Two 608 ball bearings (8 × 22 × 7 mm) carry a belt drive's intermediate shaft in a robot arm. Their facing sides are 24 mm apart. Something has to keep the inner rings at that distance.

The inner rings are 12.5 mm across at the faces. The shaft between them is a plain 8 mm. Round it, a separate sleeve with a 19 mm bore spaces the outer rings and stands still, while your part turns at up to 1000 rpm. An M5 screw in the shaft's end clamps the inner stack with up to 5 kN. Dry indoor air, 500 a year.

A plain tube does this: 24 mm long, 12 mm outside, 8.2 mm inside. The outside stays within the inner rings' 12.5 mm faces, so it can't rub on seals or outer rings, and it clears the standing sleeve by 3.5 mm all round. The bore has 0.1 mm of play on each side of the shaft, so it slides on freely; the bearings do the centring.

The clamp's 5 kN acts on π/4 × (12² − 8.2²) = 60 mm², which is 83 MPa. Stainless 303 bears that with ease and turns well from bar. It also needs no plating, which would alter the length.

Length is the size that matters. It has to match the outer sleeve's, because a difference would load the two bearings against each other. Both ends must be square to the bore.

CAD program (CadQuery, mm):

```python
"""Inner spacer."""

import cadquery as cq

IDLER_D = 8
IDLER_HUB_D = 12
BEARING_W = 7
BEARING_ZS = (251, 282)


def make_tube(bore, outside, length):
    return cq.Workplane("XY").circle(outside / 2).circle(bore / 2).extrude(length)


SPACER_L = BEARING_ZS[1] - BEARING_ZS[0] - BEARING_W
INNER_SPACER = (IDLER_D + 0.2, IDLER_HUB_D)

result = make_tube(*INNER_SPACER, SPACER_L)
```
